Each of three hardened rollers in a friction gear spins on a pin like this, at up to 1,500 rpm, and pushes its carrier round with at most 14 N. The roller is 3 mm long with a 2.15 mm bore, and its outer end has a counterbore 3.4 mm wide and 0.65 mm deep. Its inner end runs 0.1 mm from the carrier, a plate 1.8 mm thick with three 2 mm holes. One goes right through, and a bar moves 0.1 mm behind it; the other two are 2.4 mm deep, as they run on into dogs at the plate's back. The pin must keep the roller from drifting off, and may not stand out beyond the roller's end or the plate's back. 900 are needed a year.

A plain pin would let the roller wander, so this one has a head, 3.2 mm across and 0.6 mm thick, which sinks into the roller's counterbore and ends flush with it. The shank is 2.016 mm: 0.016 mm over the carrier's hole for a press fit, and loose in the roller, which the friction ring centres. It is 4.2 mm long, so 1.7 mm sits in the carrier, and it ends 0.1 mm short of the plate's back.

Bending is slight: 14 N at 1.3 mm gives 18 N mm, or 22 MPa. Wear decides the material. A hard roller runs on it, so the pin is 100Cr6, turned with stock, hardened to 60 HRC and ground. A chamfer of 0.2 mm leads it into the hole.

CAD program (CadQuery, mm):

```python
"""Grip roller pin."""

import cadquery as cq

PRESS = 0.016
PIN_D = 2
GRIP_ROLLER_PIN = [(0, -21.2), (3.2, -21.2), (3.2, -20.6), (PIN_D + PRESS, -20.6), (PIN_D + PRESS, -16.4), (0, -16.4)]  # (diameter, place)

result = (
    cq.Workplane("XY")
    .polyline([(d / 2, y) for d, y in GRIP_ROLLER_PIN])
    .close()
    .revolve(360, (0, 0, 0), (0, 1, 0))
    .faces("<Y").edges().chamfer(0.1)
    .faces(">Y").edges().chamfer(0.2)
)
```
